- Upper half of a split clamp that carries a plate on a 25 mm aluminium tube with a 1.5 mm wall. Datum: the tube's axis.
- The plate's underside is 17 mm above the axis. It is screwed to this half on the bench, by M3 threads 17 mm either side of the axis that enter 5 to 5.5 mm.
- A lower half comes from below. Its M3 screws, on the same centres, end 5.5 to 6.5 mm above the axis.
- The tube has a 3.1 mm hole in its crown. At some places this half must use it to fix the plate's angle about the tube within 0.5°.
- Room: 46 mm across the tube, and 5 mm either side of the clamp's middle along it.
- Load: 40 N of thrust on each clamp, with vibration.
- Outdoors; 160 a year.

This half has to accept screws from two sides and sometimes set an angle, so it needs real threads and an accurate hole. I mill it from 6061-T6 and anodise it with those holes plugged.

The block is 42 mm wide and 8 mm thick, inside the room allowed. It stops 0.5 mm above the tube's axis. With a matching lower half that leaves a 1 mm gap, so the screws grip the tube before the halves meet.

A 2.5 mm core hole runs right through at each screw position and is tapped 7.5 mm deep from both ends. Both screws fit inside their own thread, with 1.5 mm untapped between.

The crown is 4.5 mm thick over the tube. A hole reamed to 2.98 mm there takes a pressed 3 x 6 mm dowel, which stands 2 mm into the bore and so passes the tube's wall. Its 0.1 mm of play in the tube's hole allows about a quarter of a degree either way. Where no dowel is needed, the hole stays empty.

The part in CadQuery (millimetres):

```python
"""Tapped clamp half. Screwed to its plate on the bench. The dowel in its crown enters the tube."""

import cadquery as cq

TUBE_D = 25
TUBE_R = TUBE_D / 2
CLAMP_W, CLAMP_H, CLAMP_T, CLAMP_BOLT = 42, 17, 8, 17
CLAMP_GAP, CLAMP_LEAD_IN, CLAMP_CORNER = 1, 0.6, 1
CLAMP_THREAD = 7.5  # tapped depth, from each end of a core hole
DOWEL_SEAT = 2.98


def clamp_blank():
    """The tube runs along z; the bolts run along y and draw the gap shut."""
    bore = cq.Workplane("XY").circle(TUBE_R).extrude(CLAMP_T, both=True)
    return (
        cq.Workplane("XY")
        .center(0, (CLAMP_H + CLAMP_GAP / 2) / 2)
        .rect(CLAMP_W, CLAMP_H - CLAMP_GAP / 2)
        .extrude(CLAMP_T / 2, both=True)
        .edges("|Z")
        .fillet(CLAMP_CORNER)
        .cut(bore)
        .edges("|Z")
        .edges(cq.selectors.BoxSelector((-TUBE_R - 1, 0, -CLAMP_T), (TUBE_R + 1, CLAMP_GAP, CLAMP_T)))
        .fillet(CLAMP_LEAD_IN)
    )


crown = cq.Workplane("ZX", origin=(0, CLAMP_H, 0))
gap_face = cq.Workplane("XZ", origin=(0, CLAMP_GAP / 2, 0))

result = (
    clamp_blank()
    .copyWorkplane(crown)
    .pushPoints([(0, -CLAMP_BOLT), (0, CLAMP_BOLT)])
    .hole(2.5)
    .copyWorkplane(crown)
    .pushPoints([(0, -CLAMP_BOLT), (0, CLAMP_BOLT)])
    .hole(3, CLAMP_THREAD)
    .copyWorkplane(gap_face)
    .pushPoints([(-CLAMP_BOLT, 0), (CLAMP_BOLT, 0)])
    .hole(3, CLAMP_THREAD)
    .copyWorkplane(crown)
    .pushPoints([(0, 0)])
    .hole(DOWEL_SEAT)
)
```
